This housing holds the hollow motor that turns the robot's column, and carries its strain wave gear. Heights are from its top face, up positive.

- Carriage: lies on the top face, bore 80, six M4 threads on 94 from 0°.
- Gear's flexible cup: flange 80 × 3 on the same face, held by eight M3 on 74 from 22.5°. Under it is a recess of 68, 2 deep, which must be centred; cup bore 42.2. The wave generator turns from +4.5 up.
- Shaft seal 20 × 28 × 4, from 0 to +4.
- Front bearing 20 × 32 × 7, from -9.5, with a 1 mm wave washer (80 N) above it.
- Stator 50 across, from -33 to -11. Its bore is 33 and the rotor 32.
- Rear cap: face at -41.5, spigot 50 × 2, four M3 screws on 56 from 45°.

Peak torque is 23 N m. Grease must stay on the gear's side. We build 150 a year.

Rotor and stator are only 0.5 mm apart, so the stator and bearing seats have to share one axis. I turn both in one chucking from below, in aluminium. The gear's seat and the bolt circles follow.

The flange is 104 across and 9 thick. That is wide enough for M4 heads on the 94 circle, and deep enough for blind M3 threads 6 mm long under the gear. At 23 N m each gear screw carries 23 / 0.037 / 8 = 78 N.

A spigot of 67.99, 1 mm high, centres the cup and leaves 1 mm under its diaphragm. In the middle a 32 mm boss rises to +4 to hold the seal, 0.5 below the wave generator. A lip of 26 bore, 1.5 thick, separates seal and bearing and gives the wave washer its seat.

Round the stator the wall is 6 mm, which leaves 1.5 mm on each side of the cap's M3 threads.

The part in OpenSCAD (millimetres):

```openscad
// Theta motor housing.

$fn = 96;

M3_PITCH = 0.5;
M4_CLEAR = 4.5;
GEAR_PILOT = 0.01;
EDGE = 0.3;  // lead-in on turned edges
B6804 = [20, 32, 7];
ROTOR_SEAL = [20, 28, 4];
HOUSING_D = 62;
HOUSING_L = 41.5;
HOUSING_FLANGE = 9;
HOUSING_LIP = 1.5;
SEAL_BOSS = 32;
STATOR_D = 50;
STATOR_TOP = -11;
CAP_PCD = 56;
CAP_SCREWS = 4;
WAVE_H = 1;
FRONT_BEARING_Z = -HOUSING_LIP - WAVE_H - B6804[2];
GEAR_SPIGOT = 1;
GEAR_SCREWS = 8;
GEAR_FLANGE_PCD = 74;  // size 17 flat strain wave gear of the hat type
GEAR_RIM = 68;
THETA_FLANGE_D = 104;
THETA_PCD = 94;
THETA_SCREWS = 6;
EPS = 0.01;

// Places on a bolt circle.
module bolt_circle(pcd, count, start = 0)
    for (k = [0 : count - 1])
        rotate([0, 0, start + 360 * k / count])
            translate([pcd / 2, 0, 0])
                children();

// A hole down from z = 0.
module drilled(d, depth)
    translate([0, 0, -depth])
        cylinder(d = d, h = depth + EPS);

// A blind thread, with its core hole three pitches deeper.
module tapped(m, pitch, depth) {
    drilled(m, depth);
    drilled(m - pitch, depth + 3 * pitch);
}

// Revolves a counterclockwise outline of [diameter, z] about Z and chamfers its outside corners.
module turned(outline, edge = EDGE) {
    corners = [for (p = outline) [p[0] / 2, p[1]]];
    n = len(corners);
    rotate_extrude($fn = 240)
        polygon([
            for (i = [0 : n - 1])
                let (
                    a = corners[(i + n - 1) % n],
                    b = corners[i],
                    c = corners[(i + 1) % n],
                    come = (b - a) / norm(b - a),
                    go = (c - b) / norm(c - b)
                )
                each (cross(come, go) > 0.99 ? [b - come * edge, b + go * edge] : [b])
        ]);
}

// The flexspline's rim sits round the spigot on top, with its diaphragm clear above it;
// stator, washer and bearing go in from below.
module motor_housing() {
    spigot = GEAR_RIM - GEAR_PILOT;
    seal = ROTOR_SEAL[1];
    width = ROTOR_SEAL[2];
    lip = ROTOR_SEAL[0] + 6;

    difference() {
        turned([
            [STATOR_D, -HOUSING_L],
            [HOUSING_D, -HOUSING_L],
            [HOUSING_D, -HOUSING_FLANGE],
            [THETA_FLANGE_D, -HOUSING_FLANGE],
            [THETA_FLANGE_D, 0],
            [spigot, 0],
            [spigot, GEAR_SPIGOT],
            [SEAL_BOSS, GEAR_SPIGOT],
            [SEAL_BOSS, width],
            [seal, width],
            [seal, 0],
            [lip, 0],
            [lip, -HOUSING_LIP],
            [B6804[1], -HOUSING_LIP],
            [B6804[1], FRONT_BEARING_Z],
            [STATOR_D - 4, FRONT_BEARING_Z],
            [STATOR_D - 4, STATOR_TOP],
            [STATOR_D, STATOR_TOP]
        ]);

        bolt_circle(THETA_PCD, THETA_SCREWS)
            drilled(M4_CLEAR, HOUSING_FLANGE + EPS);

        bolt_circle(GEAR_FLANGE_PCD, GEAR_SCREWS, 22.5)
            tapped(3, M3_PITCH, 6);

        translate([0, 0, -HOUSING_L])
            mirror([0, 0, 1])
                bolt_circle(CAP_PCD, CAP_SCREWS, 45)
                    tapped(3, M3_PITCH, 8);
    }
}

motor_housing();
```
